The middle housing of a servo motor holds the stator, carries its heat away and ties both end shields together. Stations in mm from the front end.

- Shields: their faces stand 98 apart. Front spigot 119.95 x 5.5, rear spigot 122.35 x 5.5, each with a 1.5 mm O-ring.
- Screws: eight M5 in front on 135, 15° either side of the diagonals; four M5 behind on 133, at 30°, 120°, 210° and 300°, counted anticlockwise from the right, seen from behind.
- Stator: 122.2 outside, 50 long, from station 24. It goes in from behind and must stop there. A 4 mm hole in it, 57.8 above the axis, sets its angle.
- It must hold 14.34 N m at 105 °C without slip.
- Motor section 130 square. Four M8 screws with 13 mm heads, on a 145 circle on the diagonals, are driven along its outside.
- 2,000 a year, IP65.

The outside is the same along all 98 mm, which suits an extrusion. I take 6063-T6, saw it, and finish stator seat and both registers in one chucking.

Corner flutes, 24 deep with a 15 mm radius, clear the M8 heads by 1.8. The lobes beside them hold the M5 threads.

The stator seat is bored to 122.0, 0.2 under the stack, and the heated frame shrinks on. At nominal sizes the hoop stress in an even wall would be at most 70,000 x 0.2 / 122 = 115 MPa. This wall stretches like an even one of about 6, but is only 3.2 thick at the flutes, which carry the same hoop force: up to 115 x 6 / 3.2 = 216 MPa there. 6063-T6 may yield from 170, so the flutes can stretch a little for good, and keep 0.2 x 170 / 216 = 0.16 of the shrink. At the smallest shrink, 0.14, they see at most 151 MPa and keep it all. At 105 °C aluminium outgrows steel by about 0.12, so 0.08 of grip remains, 0.04 if the flutes have yielded, or about 0.02 at the worst sizes. Even 0.02 presses on the stack with 70,000 x 0.02 / 122 x 6 / 61 = 1.1 MPa, which at a friction of 0.15 holds about 200 N m, far over the 14.34 needed.

Three ribs, 8 wide, stand inside the profile. Boring removes them except between 6 and 24, where their ends and a narrow shoulder stop the stack. The top rib has a 3 mm hole for a pin that clocks it. The rear register is 122.4, larger than the seat, so that the stack passes through. Cones at both ends lead in the O-rings.

CAD program (CadQuery, mm):

```python
"""Frame."""

import math
import cadquery as cq

FRAME_AT = 200
REAR_AT = 298
PITCH = {3: 0.5, 4: 0.7, 5: 0.8, 6: 1, 8: 1.25, 10: 1.5}
TAP_DRILL = {3: 2.5, 4: 3.3, 5: 4.2, 6: 5, 8: 6.8, 10: 8.5}
DRILL_ANGLE = 140
CORD_LAND = 1.5  # from a joint face to the groove
CORD_LEAD_ANGLE = 20  # a cone as long as the land leads the ring into its bore
CORD_MOUTH = 2 * CORD_LAND * math.tan(math.radians(CORD_LEAD_ANGLE))
DIAGONALS = [45, 135, 225, 315]
MOTOR = 130
FLUTE_AT, FLUTE_R, FLUTE_EDGE_R = 41, 15, 4
TIE_PCD = 135
TIE_ANGLES = [a + side * 15 for a in DIAGONALS for side in (-1, 1)]
REAR_PCD = 133
REAR_TIE_ANGLES = TIE_ANGLES[0::2]
TIE_THREAD_L = 12
FRAME_L = REAR_AT - FRAME_AT
FRONT_SPIGOT_D = 120
REAR_SPIGOT_D = 122.4
FRAME_CORE_D = 118.5
FRAME_RIB_D, FRAME_RIB_W, FRAME_RIB_AT, FRAME_RIB_ANGLES = 109.2, 8, 6, [90, 210, 330]  # the stator stops on three ribs
STACK_PIN_R = 57.8
STACK_PIN_D = 3
CAST_R = 1.5
STATOR_D = 122
STATOR_CORNER_R = 0.2
STACK_AT = 224
SHEETS = 100
SHEET_T = 0.5
STACK_L = SHEETS * SHEET_T
FRAME_STACK_AT = STACK_AT - FRAME_AT


def tan(degrees):
    return math.tan(math.radians(degrees))


def polar(radius, angle):
    return radius * math.cos(math.radians(angle)), radius * math.sin(math.radians(angle))


def bolt_circle(diameter, angles, z=0):
    """Places on a circle."""
    return [(*polar(diameter / 2, a), z) for a in angles]


def blind_hole(d, depth, drill, drill_depth):
    """A tapped hole that ends in its drill's point, down from z = 0."""
    return (
        cq.Workplane("XZ")
        .polyline([
            (0, 0), (d / 2, 0), (d / 2, -depth), (drill / 2, -depth), (drill / 2, -drill_depth),
            (0, -drill_depth - drill / 2 / tan(DRILL_ANGLE / 2)),
        ])
        .close()
        .revolve(360, (0, 0, 0), (0, 1, 0))
    )


def drilled_for(thread, depth):
    return depth + 3 * PITCH[thread]


def tapped_hole(thread, depth):
    return blind_hole(thread, depth, TAP_DRILL[thread], drilled_for(thread, depth))


def reach(edge):
    center = edge.Center()
    return max(abs(center.x), abs(center.y))


def fluted():
    """The motor's section: a square whose corners are fluted to let the mounting screws in."""
    return (
        cq.Workplane("XY")
        .rect(MOTOR, 2 * FLUTE_AT)
        .extrude(FRAME_L)
        .union(cq.Workplane("XY").rect(2 * FLUTE_AT, MOTOR).extrude(FRAME_L))
        .edges("|Z")
        .filter(lambda e: reach(e) < FLUTE_AT + 1)
        .fillet(FLUTE_R)
        .edges("|Z")
        .filter(lambda e: reach(e) > MOTOR / 2 - 1)
        .fillet(FLUTE_EDGE_R)
    )


def frame_core():
    """The hollow of the extruded profile, with three ribs."""
    ribs = (
        cq.Workplane("XY")
        .polarArray((FRAME_RIB_D + FRAME_RIB_W) / 2, 0, 360, len(FRAME_RIB_ANGLES))
        .rect(FRAME_RIB_W, FRAME_RIB_W)
        .extrude(FRAME_L)
    )
    return (
        cq.Workplane("XY")
        .circle(FRAME_CORE_D / 2)
        .extrude(FRAME_L)
        .cut(ribs)
        .edges("|Z")
        .fillet(CAST_R)
        .rotate((0, 0, 0), (0, 0, 1), FRAME_RIB_ANGLES[0])
    )


def frame_inside():
    """The turned bores: front spigot, stator seat and rear spigot."""
    return (
        cq.Workplane("XZ")
        .moveTo(0, 0)
        .lineTo((FRONT_SPIGOT_D + CORD_MOUTH) / 2, 0)
        .lineTo(FRONT_SPIGOT_D / 2, CORD_LAND)
        .lineTo(FRONT_SPIGOT_D / 2, FRAME_RIB_AT)
        .lineTo((FRAME_RIB_D - 1) / 2, FRAME_RIB_AT)
        .lineTo((FRAME_RIB_D - 1) / 2, FRAME_STACK_AT)
        .lineTo(STATOR_D / 2 - STATOR_CORNER_R, FRAME_STACK_AT)
        .tangentArcPoint((STATOR_D / 2, FRAME_STACK_AT + STATOR_CORNER_R), relative=False)
        .lineTo(STATOR_D / 2, FRAME_STACK_AT + STACK_L + 2)
        .lineTo(REAR_SPIGOT_D / 2, FRAME_STACK_AT + STACK_L + 4)
        .lineTo(REAR_SPIGOT_D / 2, FRAME_L - CORD_LAND)
        .lineTo((REAR_SPIGOT_D + CORD_MOUTH) / 2, FRAME_L)
        .lineTo(0, FRAME_L)
        .close()
        .revolve(360, (0, 0, 0), (0, 1, 0))
    )


frame = fluted().cut(frame_core()).cut(frame_inside())

rear_hole = tapped_hole(5, TIE_THREAD_L)
front_hole = rear_hole.rotate((0, 0, 0), (1, 0, 0), 180)
for place in bolt_circle(TIE_PCD, TIE_ANGLES):
    frame = frame.cut(front_hole.translate(place))
for place in bolt_circle(REAR_PCD, REAR_TIE_ANGLES, FRAME_L):
    frame = frame.cut(rear_hole.translate(place))

stack_pin_hole = (
    cq.Workplane("XY", origin=(0, STACK_PIN_R, FRAME_RIB_AT))
    .circle(STACK_PIN_D / 2)
    .extrude(FRAME_STACK_AT - FRAME_RIB_AT)
)
frame = frame.cut(stack_pin_hole)

result = frame
```
